First reduction of a servo, next to the motor. Heights are from the fixed pad, 3.2 mm across, on which it turns.
- Pin: steel, 1.5 mm.
- Driven by a brass pinion of 9 teeth: module 0.3, 20 degrees, shift +0.4, axis 9.0 mm away, from -0.2 to 1.5.
- On that same axis it drives an acetal wheel of 50 teeth: module 0.3, shift -0.3, from 1.3 to 3.3.
- Ratios 5.67 and 5.
- The next gear on the pin rests on this one at 3.6.
- 0.010 N m at stall; 3,070 rpm, and it should run quietly.
- It must turn freely from dry to humid air and from -15 to 70 °C. The housing is glass-filled nylon and grows less than unfilled plastics.
- We need 200,000 a year.

Centres of 9.0 mm at module 0.3 mean 60 teeth per pair, so this gear has 51 and 10.

Loads are small: 0.010 / 0.0015 = 6.7 N on the ten teeth. Quiet running matters more, and unfilled PA6 is soft and tough. Acetal would run against acetal in the next wheel.

The price is swelling. Room damp adds about 0.7%, or 0.054 mm on the 7.65 mm pitch radius, and takes 0.04 mm of backlash. I therefore draw the gear dry with extra room. The wheel's teeth are thinned by 0.1 mm in all and set at a shift of -0.5, which gives 0.12 mm of backlash and keeps the tips off the pinion's roots. Humid air at 70 °C remains the tightest case and is to be tested.

The wheel is 1 mm thick, which leaves 0.3 mm under the acetal wheel. The bore is 1.53 mm. Injection moulding through three gates keeps the wheel round; they are sunk in dimples clear of the pad.

The part in CadQuery (millimetres):

```python
"""First gear."""

import math
import cadquery as cq

RUN_PLAY = 0.03
STAGES = [(0.3, 9, 51, 0.4), (0.3, 10, 50, 0.3), (0.5, 8, 28, 0.4), (0.6, 10, 28, 0.3)]
PRESSURE_ANGLE, ROOT_ROUND = 20, 0.45  # the height of the round root is in modules
STUB = (0, 0.1, 0.1, 0.1)  # moulded teeth are so many modules shorter at tip and root
BALANCE = (0, 0.05, 0, 0.1)  # modules of thickness that the pinion's teeth give to the wheel's, for equal strength
BACKLASH = 0.05  # off the thickness of the wheels' teeth
SWELL_WHEEL, SWELL_PINION = 0.05, 0.03  # off the thickness of its teeth
SWELL_SHIFT = 0.1  # modules of further negative shift, which keep its wheel's tips out of the motor pinion's roots
FACES = (1, 2, 2.7, 4)  # face widths of the four wheels
GEAR1_Z = 23.3
GEAR3_Z = 26.9
PIN_D = 1.5
PIN_LEAD_IN = 0.2
GEAR_BORE = PIN_D + RUN_PLAY
GATES = 3
GATE_RADII = (3.2, 4.9, 3.6)
DIMPLE_D = 1.6
DIMPLE_DEPTH = 0.3


def polar(radius, degrees):
    return radius * math.cos(math.radians(degrees)), radius * math.sin(math.radians(degrees))


def gear_outline(module, teeth, shift, tooth_at, stub, thinning):
    """Involute teeth with round roots, one of them pointing at tooth_at degrees."""
    alpha, pitch = math.radians(PRESSURE_ANGLE), module * teeth / 2
    base, tip, root = pitch * math.cos(alpha), pitch + module * (1 + shift - stub), pitch - module * (1.25 - shift - stub)
    thickness = module * (math.pi / 2 + 2 * shift * math.tan(alpha)) - thinning

    def half(radius):
        roll = math.acos(min(base / radius, 1))
        return math.degrees(thickness / 2 / pitch + math.tan(alpha) - alpha - math.tan(roll) + roll)

    start, step = max(base, root + ROOT_ROUND * module), 360 / teeth
    middle = 0.6 * start + 0.4 * tip
    outline = cq.Workplane("XY").moveTo(*polar(start, tooth_at - half(start)))
    for k in range(teeth):
        at = tooth_at + k * step
        outline = (
            outline.threePointArc(polar(middle, at - half(middle)), polar(tip, at - half(tip)))
            .lineTo(*polar(tip, at + half(tip)))
            .threePointArc(polar(middle, at + half(middle)), polar(start, at + half(start)))
            .threePointArc(polar(root, at + step / 2), polar(start, at + step - half(start)))
        )
    return outline.close()


def pinion_outline(stage, toward, thinning=0):
    """That stage's pinion, with a tooth toward its wheel."""
    module, teeth, _, shift = STAGES[stage]
    return gear_outline(module, teeth, shift, toward, STUB[stage], module * BALANCE[stage] + thinning)


def wheel_outline(stage, toward, thinning=0, sunk=0):
    """That stage's wheel, with a gap toward its pinion."""
    module, _, teeth, shift = STAGES[stage]
    return gear_outline(module, teeth, -shift - sunk, toward + 180 / teeth, STUB[stage], BACKLASH - module * BALANCE[stage] + thinning)


def gate_dimples(radius):
    dimple = cq.Solid.makeCone(DIMPLE_D / 2, DIMPLE_D / 2 - 0.15, DIMPLE_DEPTH)
    return cq.Workplane("XY").polarArray(radius, 0, 360, GATES).eachpoint(lambda loc: dimple.moved(loc))


height = GEAR3_Z - GEAR1_Z
wheel = wheel_outline(0, -90, SWELL_WHEEL, SWELL_SHIFT).extrude(FACES[0])
pinion = pinion_outline(1, -90, SWELL_PINION).extrude(height - FACES[0]).translate((0, 0, FACES[0]))

result = (
    wheel.union(pinion)
    .faces(">Z")
    .workplane(origin=(0, 0, 0))
    .hole(GEAR_BORE)
    .edges(cq.selectors.NearestToPointSelector((0, 0, 0)))
    .chamfer(PIN_LEAD_IN)
    .cut(gate_dimples(GATE_RADII[0]))
)
```
